This part carries a vehicle's lifting table, a 4 mm sheet that lies on it. Sizes count from the table's centre, x along the vehicle.

- Load: 800 kg on two cross-bearers at x = ±375.
- Four spindle heads, 76 mm across, at (±140, ±240), each with four M8 threads, 28 mm from its centre along x and y. Each head tilts on its spindle's ball.
- Four guide posts at (±140, ±100), each drawn up by an M12 screw from above. Heads and posts must find their own places before tightening.
- Table skirt: inside 854 × 994, corner radius 27. Eight M8 studs with 13 mm flanges at (±140, ±425) and (±409, ±425).
- M5 screws from above hold a bellows at (±234, ±240), (±140, ±327), (±234, 0), and safety edges at (±408, 0), (±408, ±327), (±290, ±327).
- 4 mm leads cross at (±234, ±290); an M5 earth point is needed near the rim.
- Nothing may stand above the top face. 40 a year.

Bars are needed only where something bears or bolts, so I cut a lattice from one 20 mm S355 plate, 848 × 988 mm. Welding it from bars would warp it. A laser cuts the outline; drilling and machining follow.

The widest bars cross at the spindle heads, 44 and 50 mm. If the two 44 mm bars alone carry a bearer, each sees 1.96 kN × 235 mm = 461 N·m all the way between the spindles, for the tilting heads take none of it. On the 29 mm left beside the inner head screw's counterbore that is 238 MPa, against a yield of 345 at this thickness.

The sheet lies on top, so every screw is sunk: counterbores for M8 and M12, countersinks for M5 and the stud flanges. Clearance holes of 9 and 13.5 mm let heads and posts settle. Pads of 28 mm widen the rim at the four studs at x = ±409; the other four sit in the 50 mm bars. Grooves 6 wide and 5 deep pass the leads, and a blind M5 thread in the rim's underside takes the earth lead.

CAD program (CadQuery, mm):

```python
"""Top frame. A lattice that is the table's ribbing; z = 0 is its top."""

import math
import cadquery as cq

TABLE = (860, 1000)
TABLE_R = 30
FRAME_T = 20
FRAME_CLEAR = 6
JACK_X = 140
JACK_Y = 240
JACK_HEAD_PCD = 56
GUIDE_Y = 100
RING_X = 234
RING_Y = 327
FRAME_RIM, STUD_Y, STUD_HOLE = 20, 425, 10.5
FRAME_BARS_X, FRAME_BARS_Y = [(JACK_X, 50), (RING_X, 20)], [(0, 16), (JACK_Y, 44), (RING_Y, 20)]  # place and width
FRAME_EARTH_X = 75
FRAME_EARTH_THREAD = 10
EDGE_X = 408
EDGE_SCREW_X = 290
RIM_Y = TABLE[1] / 2 - FRAME_CLEAR - FRAME_RIM / 2
GROOVE_Y, GROOVE_W, GROOVE_DEPTH = 290, 6, 5  # the edges' leads cross the frame's bars into the bellows here
CLEAR = {3: 3.4, 4: 4.5, 5: 5.5, 6: 6.6, 8: 9, 10: 11, 12: 13.5}
SUNK = {5: 11.2, 8: 17.92}  # ISO 10642 heads
COUNTERBORE = {8: (15, 8.5), 12: (20, 12.5)}  # for ISO 4762 heads


def four(x, y, about=(0, 0)):
    return [(about[0] + i * x, about[1] + j * y) for i, j in ((1, 1), (-1, 1), (-1, -1), (1, -1))]


def circle_of(d, angles):
    return [(d / 2 * math.cos(math.radians(a)), d / 2 * math.sin(math.radians(a))) for a in angles]


def patch(x0, x1, y0, y1, r):
    """A rounded block from its edges, as deep as the frame."""
    return (
        cq.Workplane("XY", origin=((x0 + x1) / 2, (y0 + y1) / 2, 0))
        .rect(abs(x1 - x0), abs(y1 - y0))
        .extrude(-FRAME_T)
        .edges("|Z")
        .fillet(r)
    )


JACKS, GUIDES = four(JACK_X, JACK_Y), four(JACK_X, GUIDE_Y)
HEAD_BOLTS = circle_of(JACK_HEAD_PCD, range(0, 360, 90))
HEAD_HOLES = [(x + dx, y + dy) for x, y in JACKS for dx, dy in HEAD_BOLTS]
RING_HOLES = four(RING_X, JACK_Y) + four(JACK_X, RING_Y) + [(RING_X, 0), (-RING_X, 0)]
EDGE_BOLTS = [(EDGE_X, 0)] + [(x, s * RING_Y) for x in (EDGE_X, EDGE_SCREW_X) for s in (1, -1)]
EDGE_HOLES = [(s * x, y) for s in (-1, 1) for x, y in EDGE_BOLTS]
STUDS = four(JACK_X, STUD_Y) + four(TABLE[0] / 2 - FRAME_CLEAR - 15, STUD_Y)


def between_bars(bars, end):
    """The gaps that bars on both sides of the middle leave, up to the rim."""
    edges = sorted({s * at + k * w / 2 for at, w in bars for s in (1, -1) for k in (1, -1)} | {end, -end})
    return list(zip(edges[::2], edges[1::2]))


x, y = (size / 2 - FRAME_CLEAR for size in TABLE)
frame = cq.Workplane("XY").rect(2 * x, 2 * y).extrude(-FRAME_T).edges("|Z").fillet(TABLE_R - FRAME_CLEAR)
for x0, x1 in between_bars(FRAME_BARS_X, x - FRAME_RIM):
    for y0, y1 in between_bars(FRAME_BARS_Y, y - FRAME_RIM):
        frame = frame.cut(patch(x0, x1, y0, y1, 12))
frame = frame.union(cq.Workplane("XY").pushPoints(STUDS).circle(14).extrude(-FRAME_T))

frame = frame.pushPoints(STUDS).cskHole(STUD_HOLE, SUNK[8], 90)  # takes the stud's flange
frame = frame.pushPoints(RING_HOLES + EDGE_HOLES).cskHole(CLEAR[5], SUNK[5], 90)
for holes, d in ((GUIDES, 12), (HEAD_HOLES, 8)):  # posts and spindle heads float here until their screws are tight
    frame = frame.pushPoints(holes).cboreHole(CLEAR[d], *COUNTERBORE[d])

grooves = (
    cq.Workplane("XY")
    .pushPoints(four(RING_X, GROOVE_Y))
    .rect(2 * FRAME_RIM, GROOVE_W)
    .extrude(-GROOVE_DEPTH)
)
earth = (  # earth point
    cq.Workplane("XY", origin=(FRAME_EARTH_X, RIM_Y, -FRAME_T))
    .circle(5 / 2)
    .extrude(FRAME_EARTH_THREAD)
)

result = frame.cut(grooves).cut(earth)
```
